A kneeling bench stands on two legs that fold under its seat board; this is the left one. Datum: hinge pin at mid-width. With the leg folded, x runs along it, y to the rear, z away from the board, whose face is at z = 1.

- Hinge: barrel 10 mm across, 70 mm long. Leaf from z = 0 to 2.5, reaching x = 30. 4 mm screws at (18, -24), (22, 0), (18, 24), points at z = 14.2, which must stay covered.
- After a 100° swing the leg leans 10° outward, stands on the board and rests against a 15 mm high stop.
- The board then slopes forward 8 to 14°, its face 125 to 165 mm above the floor at mid-width.
- Loads: 500 N down, 22.8 N m outward.
- Floors are uneven. A finger lifts the floor end.
- Folded room: x to 170, y ±66, z to 20.
- 6,000 a year.

Beech plywood, 15 mm thick, puts the outer face at z = 16.5 and leaves 2.3 mm over the screw points. The outward moment bends it by only about 5 MPa beside the stop.

The leg is 126 mm wide, 138 mm long at the front and 163 mm at the rear. That slopes the board by 11 degrees and holds it about 145 mm up. Root and floor edge are sawn with the same 10 degree bevel, so both lie flat when the leg leans.

A router then cuts the inner face: a recess 1 mm deep that takes the leaf with 2 mm to spare at each end, a 4 mm notch at the root that clears the barrel, and 2.8 mm pilots, whose screws locate the leaf. The folded leg lies 0.5 mm off the board.

A relief in the floor edge, 86 mm long and 6 mm deep, leaves two feet for uneven floors and gives the finger a place. Long edges are eased by 1 mm.

The model, in FreeCAD:

```python
"""Left leg, folded. The origin is the root's inner edge at mid-width; the hinge pin lies at x = -1.28, z = -1.5."""

from math import atan, cos, degrees, radians, tan
import FreeCAD as App
import Part
from FreeCAD import Vector

PLY = 15  # beech plywood
EASE = 1  # round on the long edges
SPLAY = 10  # bevel of root and floor edge: both lie flat when the leg is open
LEAN = tan(radians(SPLAY))
HINGE_L = 70
PIN_D = 5
LEAF_T, LEAF_W, LEAF_CORNER = 2.5, 30, 3  # strip, width from the pin and corners
LEAF_HOLES = [(18, -24), (22, 0), (18, 24)]  # from the pin and along it
PIN_SUNK = 1  # the pin lies below the board's face, so that the open leg's root stands on the board
MORTISE_PLAY, MORTISE_W = 0.5, HINGE_L + 4
BARREL_R = PIN_D / 2 + LEAF_T
GROOVE, MORTISE_END = BARREL_R + MORTISE_PLAY, LEAF_W + MORTISE_PLAY  # from the pin
LEG_W, LEG_REAR, LEG_FRONT = 126, 163, 138
RELIEF_L, RELIEF_DEPTH, RELIEF_RAMP, RELIEF_R = 86, 6, 8, 8
LEG_GAP = 0.5  # between folded leg and board
SLANT = degrees(atan((LEG_REAR - LEG_FRONT) / LEG_W))
LEG_RISE = PIN_SUNK + LEG_GAP  # from the pin to the leg's inner face
ROOT = PIN_SUNK / cos(radians(SPLAY)) + LEG_RISE * LEAN  # from the pin to the root's inner edge
HINGE_PILOT = (2.8, 12.3)


def hinge_pocket(end, depth):
    """Block with rounded corners from the groove's outer side to end, depth to each side of the pin."""
    block = Part.makeBox(GROOVE + end, MORTISE_W, 2 * depth, Vector(-GROOVE, -MORTISE_W / 2, -depth))
    upright = [e for e in block.Edges if abs(e.Vertexes[0].Z - e.Vertexes[-1].Z) > depth]
    return block.makeFillet(LEAF_CORNER, upright)


def hinge_room():
    """Mortise for the shut leaves, groove for the barrel and pilot holes, about the pin on the y axis."""
    mortise = hinge_pocket(MORTISE_END, LEAF_T)
    groove = hinge_pocket(GROOVE, GROOVE)
    pilots = [
        Part.makeCylinder(HINGE_PILOT[0] / 2, LEAF_T + HINGE_PILOT[1], Vector(x, y, 0))
        for x, y in LEAF_HOLES
    ]
    return mortise.multiFuse([groove, *pilots])


def leg_outline():
    """The left leg's inner face: root edge on x = 0, slanted floor edge with a relief between two feet."""
    floor = App.Placement(
        Vector((LEG_FRONT + LEG_REAR) / 2, 0, 0), App.Rotation(Vector(0, 0, 1), 90 - SLANT)
    )
    flat = RELIEF_L / 2 - RELIEF_RAMP
    relief = [
        floor.multVec(Vector(x, y, 0))
        for x, y in [(-RELIEF_L / 2, 0), (-flat, RELIEF_DEPTH), (flat, RELIEF_DEPTH), (RELIEF_L / 2, 0)]
    ]
    front = Vector(LEG_FRONT, -LEG_W / 2, 0)
    rear = Vector(LEG_REAR, LEG_W / 2, 0)
    points = [front, *relief, rear]

    half_turn = atan(RELIEF_DEPTH / RELIEF_RAMP) / 2
    setback = RELIEF_R * tan(half_turn)  # from a corner to the ends of its arc
    sagitta = RELIEF_R / cos(half_turn) - RELIEF_R  # from a corner to the middle of its arc
    edges = []
    start = front
    for before, corner, after in zip(points, points[1:], points[2:]):
        back = (before - corner).normalize()
        ahead = (after - corner).normalize()
        arc_start = corner + back * setback
        arc_middle = corner + (back + ahead).normalize() * sagitta
        arc_end = corner + ahead * setback
        edges.append(Part.LineSegment(start, arc_start).toShape())
        edges.append(Part.Arc(arc_start, arc_middle, arc_end).toShape())
        start = arc_end
    edges += Part.makePolygon(
        [start, rear, Vector(0, LEG_W / 2, 0), Vector(0, -LEG_W / 2, 0), front]
    ).Edges
    return Part.Face(Part.Wire(edges))


leg = leg_outline().extrude(Vector(PLY * LEAN, 0, PLY))
long_edges = [e for e in leg.Edges if abs(e.Vertexes[0].Z - e.Vertexes[-1].Z) < 0.001]
leg = leg.makeFillet(EASE, long_edges)
leg = leg.cut(hinge_room().translated(Vector(-ROOT, 0, -LEG_RISE))).removeSplitter()

result = leg
Part.show(result)
```
